- Job: covers the manual reset of a boiler's overheat cut-out, so that nobody presses it by accident. A person removes it on purpose, by fingers or a coin.
- Datum: the front of the control panel, on the cut-out's axis.
- Well: 12 mm deep, 27.5 mm across at its floor and slightly wider at the front.
- Cut-out: its M10 × 1 threaded bush rises from the floor to the datum. A nut, 16 mm across flats and 5 mm high, lies on the floor.
- Reset pin: 4 mm in diameter, stands 1 mm in front of the datum and must not be touched by the fitted cap.
- Load: hand torque; removed and refitted now and then for years.
- Environment: indoor, warm, in sight of the user.
- Quantity: 20,000 a year.

It sits in a visible panel, so I mould it in the flame-retardant ABS usual for such panels. A fine M10 × 1 thread in ABS would wear, and it would need an unscrewing core. The cap instead has a plain pocket, 12.5 mm wide and 7 mm deep, for a threaded brass insert that is melted in.

The cap runs from 7 mm behind the panel's face to 4.5 mm in front. Its lower edge lands on the nut, which it hides, and the 7 mm of thread uses all the bush above that nut.

Inside, the roof lies 1.5 mm in front of the panel, 0.5 mm clear of the reset pin. The roof is 3 mm thick, so a coin slot 1.8 mm wide and 1 mm deep leaves 2 mm beneath it.

It is 20 mm across and widens to 20.4 at the open end, for draft. That leaves over 3.5 mm all round in the well, and the 4.5 mm that stands proud gives fingers a hold.

The part in OpenSCAD (millimetres):

```openscad
/* Reset cap. */

$fn = 96;

WELL_DEEP = 12;
CAP_D = 20;
CAP_PROUD = 4.5;
CAP_LOW = 5 - WELL_DEEP;
CAP_THREAD = 7;
INSERT_D = 12.6;

low = CAP_LOW;
roof = CAP_PROUD - 3;
seat = CAP_LOW + CAP_THREAD;

insert_r = (INSERT_D - 0.1) / 2;
mouth_r = insert_r + CAP_THREAD * tan(0.5);

eps = 0.01;

// A profile of (radius, z), revolved.
module turned(points) {
    rotate_extrude() polygon(points);
}

difference() {
    turned([
        [0, roof], [5.1, roof], [5.2, low],
        [CAP_D / 2 + 0.2, low], [CAP_D / 2, CAP_PROUD], [0, CAP_PROUD]
    ]);

    // for the insert
    turned([
        [0, seat], [insert_r, seat], [mouth_r, low],
        [mouth_r, low - eps], [0, low - eps]
    ]);

    // coin slot
    translate([-0.9, -CAP_D, CAP_PROUD - 1])
        cube([2 * 0.9, 2 * CAP_D, 1 + eps]);
}
```
